A motion simulator stands on a triangular floor frame with cut corners. This part is one side of the triangle.

Datum: middle of the side, on the floor; x along it, y outward.

- Each end meets an upright corner plate. The plate's face passes through x = ±1042 at y = 0 and stands 30° off square, so the side is shorter on its outer face.
- Near each end, from x = 789 outward, two upright steel plates stand on it with their lower edges 50 mm above the floor. They are 5 mm thick and 96 mm apart over their outsides, centred on y = 0.
- They carry a leg joint at x = ±880.
- It normally lies on the floor. When the machine is rolled, it hangs between its ends with 1 kN at each joint and 0.6 kN at the middle.
- Indoor use.
- 36 a year.

The side has to fill 50 mm of height, carry two plates 96 mm apart, and span about 2.08 m when the machine is on its castors.

A 100 × 50 × 3 tube in S235, lying flat, does this. Its 100 mm width puts both plates almost over the side walls, so leg force runs down the walls and does not dent the top. Rolled on castors, the middle sees 1 × 0.162 + 0.6 × 2.084 / 4 = 0.47 kN·m. With a section modulus of about 14.6 cm³ that is 33 MPa, so a heavier wall would only add mass.

The part is sawn from stock. Both ends are mitred 30° in opposite directions, so they lie flat on the corner plates for welding. It is 2084 mm long on its centre line. Its only hole is a 6 mm vent, drilled through the inner side wall at mid-length and mid-height. The corner plates close both ends, and without a vent the air that welding heats blows through the last of the seam. At mid-height the hole lies where the bending on castors puts no stress in the wall. Coating follows welding.

The part in CadQuery (millimetres):

```python
"""Base member. x runs along it from one end of its centre line, 25 above the floor; y points outward.
FOOT_OUT and CORNER_OUT count from the middle of the triangle."""

import math
import cadquery as cq

FOOT_OUT = 675
MEMBER = (100, 50, 3)  # tube: wide, high, wall
CORNER_OUT = 1240


def sin(degrees):
    return math.sin(math.radians(degrees))


def cos(degrees):
    return math.cos(math.radians(degrees))


def tan(degrees):
    return math.tan(math.radians(degrees))


def to_corner(out):
    """How far along a side the corner plate lies, this far out."""
    return (CORNER_OUT - out * cos(60)) / sin(60)


length = 2 * to_corner(FOOT_OUT)
start = 30
end = -30

w, h, wall = MEMBER
bore = (
    cq.Workplane("YZ", origin=(-100, 0, 0))
    .rect(w - 2 * wall, h - 2 * wall)
    .extrude(length + 200)
    .edges("|X")
    .fillet(0.5 * wall)
)
mitres = (
    cq.Workplane("XY")
    .polyline([
        (-w * tan(start), -w),
        (length - w * tan(end), -w),
        (length + w * tan(end), w),
        (w * tan(start), w),
    ])
    .close()
    .extrude(h, both=True)
)
# vent, through the inner side wall only
vent = cq.Workplane("XZ", origin=(length / 2, -w / 2, 0)).circle(6 / 2).extrude(-2 * wall)

result = (
    cq.Workplane("YZ", origin=(-100, 0, 0))
    .rect(w, h)
    .extrude(length + 200)
    .edges("|X")
    .fillet(1.5 * wall)
    .cut(bore)
    .intersect(mitres)
    .cut(vent)
)
```
